This is the first gear in a toy car's drive, pushed by hand onto a very small motor. Distances run outward from the motor's front face.

- Shaft: smooth steel, 0.8 mm diameter, ending at 4.0 mm.
- Mating gear: 36 teeth, module 0.4, 20°, profile shift −0.35. Its axis is 8.8 mm away and its teeth lie between 2.8 and 4.2 mm.
- Reduction at this pair: 4.5 to 1.
- The motor sits in a tube of 6.3 mm bore that reaches to 2.6 mm.
- The part must never rub on the motor's face.
- 5,400 rpm, dry and quiet. Torque is 0.12 mN m at stall, and 0.6 mN m when a hand spins the wheels.
- No glue and no tools.
- One per car, 100,000 a year.

A ratio of 4.5 against 36 teeth gives 8 teeth. Their profile is shifted outward by 0.35, because eight standard teeth would be badly undercut. Acetal suits the speed without grease.

The bore is 0.76 mm, held to ±0.03 mm, and grips the smooth shaft by interference. An estimated 40 N presses it on. At 0.4 mm radius that friction resists about 16 mN m, far above the 0.6 needed. A tapered mouth 1 mm long guides the thin shaft in.

The bore is blind and 3.5 mm deep. When the shaft meets its floor, the pinion stands 0.5 mm clear of the motor, so it cannot be pushed on too far. The closed end is 0.9 mm thick.

The teeth run from 1.5 to 4.9 mm, past both sides of the mating gear. On the motor side they end in a 1 mm collar, 4.3 mm across, which ties their roots together round the bore's mouth.

The model, in CadQuery:

```python
"""Motor pinion. The teeth begin under the collar, at z = 0, which lies 1.5 mm out from the motor's face; z points back toward the motor."""

from math import acos, cos, degrees, pi, radians, sin, tan
import cadquery as cq

MODULE = 0.4
MOTOR_TEETH = 8
SHIFT, BACKLASH, PRESSURE_ANGLE = 0.35, 0.06, 20        # pinions take the shift and their wheels give it up
MOTOR_SHAFT_D = 0.8
MOTOR_SHAFT_L = 4
BORE_FLOOR = 0.9
MOTOR_PINION_BORE = MOTOR_SHAFT_D - 0.04
PINION_LEAD = 1                     # length of the bore's tapered mouth, which starts the pinion straight
MOTOR_GAP = 0.5
MOTOR_COLLAR = 1


def polar(radius, angle):
    return radius * cos(radians(angle)), radius * sin(radians(angle))


def round_z(*steps):
    """An upright round body, through (radius, z) steps."""
    profile = [(0, steps[0][1]), *steps, (0, steps[-1][1])]
    return cq.Workplane("XZ").polyline(profile).close().revolve(360, (0, 0), (0, 1))


def gear_outline(module, teeth, shift):
    """Involute spur teeth, the first one on +x."""
    pitch, alpha = module * teeth / 2, radians(PRESSURE_ANGLE)
    base, root = pitch * cos(alpha), pitch - module * (1.25 - shift)
    tip = pitch + module * (1 + shift - 0.15)
    middle = (base + tip) / 2
    thick = module * (pi / 2 + 2 * shift * tan(alpha)) - BACKLASH

    def half(r):
        a = acos(min(base / r, 1))
        return degrees(thick / (2 * pitch) + tan(alpha) - alpha - tan(a) + a)

    outline = cq.Workplane("XY")
    for k in range(teeth):
        mid = 360 * k / teeth
        foot = polar(root, mid - half(base))
        outline = outline.lineTo(*foot) if k else outline.moveTo(*foot)
        outline = (
            outline
            .lineTo(*polar(base, mid - half(base)))
            .threePointArc(polar(middle, mid - half(middle)), polar(tip, mid - half(tip)))
            .lineTo(*polar(tip, mid + half(tip)))
            .threePointArc(polar(middle, mid + half(middle)), polar(base, mid + half(base)))
            .lineTo(*polar(root, mid + half(base)))
        )
    return outline.close()


floor = MOTOR_GAP + MOTOR_COLLAR - MOTOR_SHAFT_L
bore = MOTOR_PINION_BORE / 2

result = (
    gear_outline(MODULE, MOTOR_TEETH, SHIFT)
    .extrude(floor - BORE_FLOOR)
    .union(round_z((2.15, 0), (2.1, MOTOR_COLLAR)))
    .cut(round_z((bore + 0.12, MOTOR_COLLAR), (bore, MOTOR_COLLAR - PINION_LEAD), (bore, floor)))
)
```
